- Decorative neckpiece of a humanoid robot. It hides the curve where neck runs into shoulders.
- Datum: neck axis, at the top of the neck; heights are measured downward.
- Neck: 88 mm round and straight for 40 mm. It then flares to 96 × 100 mm (front to back × across) at 57 mm down, and about 108 × 144 mm at 66 mm down.
- Head: its underside is 3 mm above the datum. It is fitted afterwards, so the collar can slip on from above.
- Shoulders: highest at the sides, falling away to the front.
- No load beyond handling and wiping.
- Seen closely by guests. 120 a year.

Nothing loads this part, so looks and fit decide it. Its shape would need a split mould, which 120 a year won't repay. PA12 powder printing makes it in one piece without a tool; it is then filled, sanded and painted.

An upright band covers the top of the neck. Its bore is 88.4 mm, which leaves 0.2 mm all round for adhesive, and its wall is 3.3 mm. Below it a flared ring stands clear of the neck's curve. From 38 mm down it is hollowed to a 3 mm wall; above that it is solid as far as the bore, 5 mm high at the front and 17 mm at the back, and so joins the band.

The ring's lower edge is arched. It ends about 62 mm down at the sides, where the shoulders rise, and runs to about 73 mm down at the front. A level edge that low would strike the shoulders. The ring's upper edge slopes forward too, so that it reads as a necklace and not as a pipe clamp.

The part in build123d (millimetres):

```python
"""Collar. A band round the neck over a flared ring; the glitter is in its paint.
It is drawn in its place on the robot: x is forward, z is up from the floor, and the top of the neck's axis lies at x -19, z 1312."""

import math
from build123d import *

TORSO_ROWS = [
    (882, -102, 67, 109, 2.6, 2.5, -19), (890, -104, 69, 112, 2.6, 2.5, -19), (903, -105, 70, 113, 2.6, 2.5, -19),
    (935, -104, 70, 113, 2.6, 2.5, -19), (950, -101, 70, 111, 2.6, 2.5, -19), (961, -93, 73, 103, 2.6, 2.5, -19),
    (985, -95, 94, 112, 3, 2.5, -19), (1010, -95, 114, 123, 3.5, 2.5, -19), (1040, -94, 129, 133, 4, 2.5, -19),
    (1068, -92, 140, 137, 4.2, 2.5, -19), (1096, -91, 143, 140, 4.2, 2.5, -19), (1125, -91, 136, 147, 4, 2.4, -19),
    (1153, -91, 120, 156, 3.6, 2.3, -19), (1182, -91, 97, 160, 3.2, 2.2, -19), (1208, -89, 70, 160, 2.7, 2.3, -19),
    (1225, -83, 53, 158, 2.3, 2.4, -19), (1237, -77, 44, 135, 2.1, 2.3, -19), (1246, -71, 37, 72, 2, 2, -19),
    (1255, -66, 30, 50, 2, 2, -19), (1272, -63, 25, 44, 2, 2, -19), (1312, -63, 25, 44, 2, 2, -19),
]
HEAD_ROWS = [
    (1315, -67, 31, 49, 2, 2, -19), (1324, -81, 64, 68, 2, 2, -19), (1339, -98, 86, 86, 2, 2, -19),
    (1367, -123, 103, 105, 2, 2, -19), (1396, -137, 110, 116, 2, 2, -19), (1424, -142, 112, 120, 2, 2, -19),
    (1455, -144, 111, 122, 2, 2, -19), (1482, -142, 109, 121, 2, 2, -19), (1510, -137, 104, 116, 2, 2, -19),
    (1539, -124, 91, 102, 2, 2, -19), (1560, -110, 72, 84, 2, 2, -19), (1574, -98, 55, 63, 2, 2, -19),
    (1581, -90, 35, 51, 2, 2, -19), (1591, -72, 23, 39, 2, 2, -19), (1598, -46, 4, 21, 2, 2, -19), (1600, -28, -11, 8, 2, 2, -19),
]
COLLAR_ROWS = [(1232, -76, 52, 69, 2, 2, -19), (1255, -75, 56, 65, 2, 2, -19), (1275, -74, 55, 58, 2, 2, -19), (1292, -72, 48, 53, 2, 2, -19)]
COVER_WALL = 3
GLUE = 0.1
NECK_Z = TORSO_ROWS[-1][0]
HEAD_Z = HEAD_ROWS[0][0]
SPINE_X = -19
NECK_D = 88
HANG = (Align.CENTER, Align.CENTER, Align.MAX)


def block(x, y, z):
    return Solid.make_box(x[1] - x[0], y[1] - y[0], z[1] - z[0], Plane((x[0], y[0], z[0])))


def blend(rows, step, span):
    """Rows at even steps, on smooth curves through the given ones."""
    steps = [span(a, b) for a, b in zip(rows, rows[1:])]
    rates = [[(v - u) / h for u, v in zip(a, b)] for a, b, h in zip(rows, rows[1:], steps)]
    slopes = [rates[0], *([2 * p * q / (p + q) if p * q > 0 else 0 for p, q in zip(a, b)] for a, b in zip(rates, rates[1:])), rates[-1]]
    fine, count = [], 3 * round(sum(steps) / step)
    for i in range(count + 1):
        s, k = i * sum(steps) / count, 0
        while k < len(steps) - 1 and s > steps[k]:
            s, k = s - steps[k], k + 1
        t, h = s / steps[k], steps[k]
        fine.append([(1 + 2 * t) * (1 - t) ** 2 * a + t * (1 - t) ** 2 * h * p + t * t * (3 - 2 * t) * b + t * t * (t - 1) * h * q
                     for a, b, p, q in zip(rows[k], rows[k + 1], slopes[k], slopes[k + 1])])
    for _ in range(4):
        fine[1:-1] = [[(u + 2 * v + w) / 4 for u, v, w in zip(*three)] for three in zip(fine, fine[1:], fine[2:])]
    return fine[::3]


def oval(angle, fullness):
    c, s = math.cos(angle), math.sin(angle)
    r = (abs(c) ** fullness + abs(s) ** fullness) ** (-1 / fullness)
    return r * c, r * s


def upright_net(rows, step, count):
    """Level rings of points on an upright shell."""
    net = []
    for z, back, front, half, behind, ahead, mid in blend(rows, step, lambda a, b: math.hypot(b[0] - a[0], max(abs(b[k] - a[k]) for k in (1, 2, 3)))):
        points = [oval(2 * math.pi * k / count, ahead if math.cos(2 * math.pi * k / count) > 0 else behind) for k in range(count)]
        net.append([Vector(mid + u * (front - mid if u > 0 else mid - back), v * half, z) for u, v in points])
    return net


def lofted(net, wall=0, crease=0):
    """The smooth solid through a net, or the one that lies a wall further in (further out, if negative)."""
    wires = []
    for i, points in enumerate(net):
        before, after, half = net[max(i - 1, 0)], net[min(i + 1, len(net) - 1)], len(points) // 2
        moves = [(after[k] - before[k]).cross(points[(k + 1) % len(points)] - points[k - 1]).normalized() * wall for k in range(len(points))]
        if i in (0, len(net) - 1):  # the two end rings stay flat
            square = (points[half // 2] - points[0]).cross(points[half] - points[0]).normalized()
            mean = sum(m.dot(square) for m in moves) / len(moves)
            moves = [m + square * (mean - m.dot(square)) for m in moves]
        loop = [p + m for p, m in zip(points + points[:1], moves + moves[:1])]
        ways = [(loop[1] - loop[-2]) / 2, (loop[half + 1] - loop[half - 1]) / 2]
        lean = (loop[half] - loop[0]) * crease  # nothing here, as this part has no crease at its seams
        halves = (loop[:half + 1], [ways[0] + lean, ways[1] + lean]), (loop[half:], [ways[1] - lean, ways[0] - lean])
        wires.append(Wire([Edge.make_spline(p, w, parameters=list(range(half + 1)), scale=False) for p, w in halves]))
    return Solid.make_loft(wires)


net = upright_net(COLLAR_ROWS, 12, 24)
with BuildPart() as collar:
    add(lofted(net))
    with BuildSketch(Plane.XZ):
        with BuildLine():
            ThreePointArc((-85, 1290), (0, 1288), (70, 1275))
            Polyline((70, 1275), (70, 1300), (-85, 1300), (-85, 1290))
        make_face()
    extrude(amount=90, both=True, mode=Mode.SUBTRACT)
    with Locations((SPINE_X, 0, NECK_Z)):
        Cylinder(NECK_D / 2 + 3.5, 33.5, align=HANG)
    add(lofted(net, COVER_WALL) & block((-200, 200), (-200, 200), (1200, 1274)), mode=Mode.SUBTRACT)
    with Locations((SPINE_X, 0, HEAD_Z)):
        Cylinder(NECK_D / 2 + 2 * GLUE, 60, align=HANG, mode=Mode.SUBTRACT)
    with BuildSketch(Plane.XZ):
        with BuildLine():
            ThreePointArc((-85, 1247), (-19, 1250), (70, 1234))
            Polyline((70, 1234), (70, 1220), (-85, 1220), (-85, 1247))
        make_face()
    extrude(amount=90, both=True, mode=Mode.SUBTRACT)

result = collar.part
```
